The control box of a travelling pallet carrier needs a front that a fitter can take off. It faces backward along the track, in a dusty hall.

- Datum: the middle of the box's front, which is 360 mm wide and 270 mm high.
- The box offers four M4 threads, 160 mm to the side and 120 mm up or down.
- A display sits 70 mm above the datum. Its frame is 134 x 68 mm, its body 123.4 x 57.4 mm, and its clips grip sheet of 1 to 3 mm.
- The box holds 400 V, so the part must be bonded to earth; the lead arrives inside, 120 mm left and 70 mm below the datum.
- It must stay flat when handled and travel with the carrier's vibration.
- 60 a year.

At 60 a year a flat sheet, laser-cut and painted, needs no tool. I take DC01 at 2 mm: stiff enough to stay flat over 368 x 270 without folded edges, and within the range of the display's clips.

The outline matches the box's front in height, with 3 mm corners, and stands out 4 mm at the left and right. The box's rim is only the edge of 1.5 mm sheet there. Under a cover of the box's width it would meet just the last 1.5 mm of the foam; so it sinks into the middle.

Six 4.5 mm holes take M4 screws and leave 0.5 mm for misalignment. Four meet the box's threads. The other two are at the middle of the top and bottom edges, 120 mm up and down from the datum, and I ask the box's designer for two more M4 threads there.

The display's window is 124 x 58. The body passes with 0.3 mm a side, and the frame overlaps the edge by 5 mm all round, which hides the cut.

Bare metal joints would let dust in, both under the display's frame and at the box's rim. So a strip of soft closed-cell foam, 10 mm wide and 3 mm thick, goes round the edge of the cover's back, outside the screws, and foam 5 mm wide and 1 mm thick under the display's frame. Sheet and foam are 3 mm at most there, which the clips still grip. A steel ring, 9 mm across and 1.5 mm thick, is glued round each screw hole at the back: the screws can be tightened against vibration, and the foam keeps half its thickness.

Squeezed to half, such foam pushes back with about 0.05 N/mm2, or 0.5 N on each mm of the strip. Between corner screws alone, 320 mm apart, that load would bow half the cover, 135 x 2 mm, by 3.6 mm, and the squeeze is only 1.5 mm. The middle screws halve the span. Even the 36 mm of sheet above the window then bows by 0.9 mm at most, which leaves the foam squeezed by 0.6 mm.

A steel cover near 400 V has to be earthed, and paint insulates. A 5 mm hole takes a pressed-in M5 stud where the lead arrives, so the earth needs no screw in front. The paint is masked there to leave bare metal for the lug.

The part in build123d (millimetres):

```python
"""Box cover."""

from build123d import *

X, Y, Z = Vector(1, 0, 0), Vector(0, 1, 0), Vector(0, 0, 1)
SIDES = (-1, 1)
ON_BASE = (Align.CENTER, Align.CENTER, Align.MIN)
CLEAR = {3: 3.2, 4: 4.5, 5: 5.5, 6: 6.6, 8: 9, 10: 11, 12: 13.5}
BOX = (360, 270, 150)
COVER_T = 2
COVER_SCREWS = [(x * 160, y * 120) for x in (-1, 0, 1) for y in SIDES]  # the middle ones keep the foam pressed
COVER_OVERHANG = 4  # at the left and right, where the edge of the box's sheet sinks into the foam
DISPLAY, DISPLAY_Y = (134, 68), 70
COVER_EARTH_AT = (-120, -70)


def facing(x, y, z, way=Z):
    """The plane at a point that looks along one of the axes."""
    return Plane((x, y, z), x_dir=Y if way.X else X, z_dir=way)


def drill(diameter, depth, way, *places):
    """Holes in the piece that is being built."""
    with Locations(*[facing(*place, way) for place in places]):
        Cylinder(diameter / 2, depth, align=ON_BASE, mode=Mode.SUBTRACT)


with BuildPart() as cover:
    with BuildSketch():
        RectangleRounded(BOX[0] + 2 * COVER_OVERHANG, BOX[1], 3)
        with Locations((0, DISPLAY_Y)):
            RectangleRounded(DISPLAY[0] - 10, DISPLAY[1] - 10, 2, mode=Mode.SUBTRACT)
    extrude(amount=-COVER_T)
    drill(CLEAR[4], COVER_T, -Z, *[(x, y, 0) for x, y in COVER_SCREWS])
    drill(5, COVER_T, -Z, (*COVER_EARTH_AT, 0))

result = cover.part
```
